Endless track for a toy bulldozer of under 800 g, for floors and short carpet.

- It runs round two equal wheels with fixed axles 115 mm apart. There is no tensioner.
- Datum: wheel axis and the wheel's middle plane. Each wheel is 28 wide, with 3 wide rims of 28.5 radius. Between them is a drum of 25.7 radius, 25.9 beside the rims, with eight equally spaced ribs, up to 28.1 radius, 0.9 wide at the crest and 2.6 at the root.
- The ground is 33 below the axes.
- A housing stands 16 inboard of the middle plane.
- One wheel drives, both ways, with up to 0.26 N m. The toy turns on the spot, which drags the track sideways.
- A child must be able to put it on by hand.
- 100,000 a year.

With fixed axles, the belt itself has to supply the tension, so it is an elastomer: TPE, moulded as a closed loop.

The carcass is 1.6 mm thick. Its middle line runs at 29.3 mm radius, so the way round is 2 × 115 + 2π × 29.3 = 414 mm. I mould it 2 mm shorter, which keeps it taut and still lets a child pull it over the rims.

Eighteen inner teeth share the stretched length at 23.0 mm, the pitch of the wheel's ribs on the same line. They are 2.4 mm high, so they clear the drum by at least 0.2 mm. At 21 mm long they run in the 22 mm groove and take the side drag of a turn.

Outside are 22 V-shaped blocks, open to alternate edges. They rise from 1.4 mm near the edges to 2.9 mm in the middle, which reaches the ground and eases turning. Four slides draw off the tread radially.

CAD program (CadQuery, mm):

```python
"""Track. The origin lies midway between the two wheel axes, on the wheels' middle plane; x runs rearward, z along the axes."""

import math
import cadquery as cq

AXLE_Y = 57.5
WHEEL_R = 28.5
BELT_W, CARCASS, TREAD, TREAD_EDGE = 29, 1.6, 2.9, 1.2
BELT_TEETH, TOOTH_H, TOOTH_W, TOOTH_L, TOOTH_FLANK = 18, 2.4, 4.6, 21, 20
BELT_Y = AXLE_Y - 0.5  # the belt is drawn as moulded, 2 short of its way round: stretched on, it pulls with about 1.5 N
CHEVRONS, CHEVRON_START = 11, -3
CHEVRON = [(0, -8.5), (16.5, 13.5), (9.5, 13.5), (0, -1)]  # half a tread block: along the belt, across it


def on_belt(s, r):
    """The point s along the track's loop of radius r, from the top of the front wheel rearward, and the outward direction there."""
    run, half = 2 * BELT_Y, 2 * BELT_Y + math.pi * r
    laps, s = divmod(s, half)
    turn = max(s - run, 0) / r
    out = cq.Vector(math.sin(turn), math.cos(turn), 0)
    way = -1 if laps % 2 else 1
    return (cq.Vector(min(s, run) - BELT_Y, 0, 0) + out * r) * way, out * way


def belt_frame(s, r):
    at, out = on_belt(s, r)
    return cq.Plane(origin=at, xDir=(out.y, -out.x, 0), normal=out)


def belt_loop(r0, r1, crown=0.0):
    """A band from r0 to r1 round both wheels, crowned across its width."""
    section = (
        cq.Workplane("YZ", origin=(-BELT_Y, 0, 0))
        .moveTo(r1, -BELT_W / 2)
        .lineTo(r0, -BELT_W / 2)
        .lineTo(r0, BELT_W / 2)
        .lineTo(r1, BELT_W / 2)
    )
    if crown:
        section = section.threePointArc((r1 + crown, 0), (r1, -BELT_W / 2))
    section = section.close()
    run = section.extrude(2 * BELT_Y)
    end = section.toPending().revolve(180, (0, 0, 0), (0, 1, 0))
    half = run.union(end)
    return half.union(half.rotate((0, 0, 0), (0, 0, 1), 180))


def chevron(s, side):
    """One V-shaped tread block, open toward one edge."""
    r = WHEEL_R + CARCASS
    frame = belt_frame(s, r)
    corners = [*CHEVRON, *((-along, over) for along, over in reversed(CHEVRON[1:-1]))]
    points = [(frame.toLocalCoords(on_belt(s + along, r)[0]).x, side * over) for along, over in corners]
    sketch = (
        cq.Sketch()
        .polygon([*points, points[0]])
        .vertices(cq.selectors.NearestToPointSelector((0, side * CHEVRON[0][1], 0)))
        .fillet(4)
        .reset()
        .vertices(cq.selectors.NearestToPointSelector((0, side * CHEVRON[-1][1], 0)))
        .fillet(1.5)
        .reset()
    )
    return cq.Workplane(frame).workplane(offset=-7).placeSketch(sketch).extrude(TREAD + 1 + 7)


def make_track():
    r = WHEEL_R + CARCASS
    step = (4 * BELT_Y + 2 * math.pi * r) / CHEVRONS / 2
    neutral = WHEEL_R + CARCASS / 2  # the teeth are evenly spaced on the line that keeps its length as the belt bends
    pitch = (4 * BELT_Y + 2 * math.pi * neutral) / BELT_TEETH
    layer = belt_loop(r - 0.5, r + TREAD_EDGE, TREAD - TREAD_EDGE)
    root, tip = -CARCASS / 4, -CARCASS / 2 - TOOTH_H
    tooth = (
        cq.Workplane("XY")
        .rect(2 * TOOTH_W, TOOTH_L)
        .extrude(root - tip, taper=10)
        .intersect(cq.Workplane("XY").rect(TOOTH_W, 2 * TOOTH_L).extrude(root - tip, taper=TOOTH_FLANK))
        .rotate((0, 0, 0), (1, 0, 0), 180)
        .translate((0, 0, root))
    )
    track = belt_loop(WHEEL_R, r)
    for k in range(2 * CHEVRONS):
        track = track.union(chevron(CHEVRON_START + k * step, 1 if k % 2 else -1).intersect(layer))
    for k in range(BELT_TEETH):
        place = cq.Location(belt_frame(TOOTH_W + k * pitch, neutral))
        track = track.union(cq.Workplane(obj=tooth.val().moved(place)))
    return track


result = make_track()
```
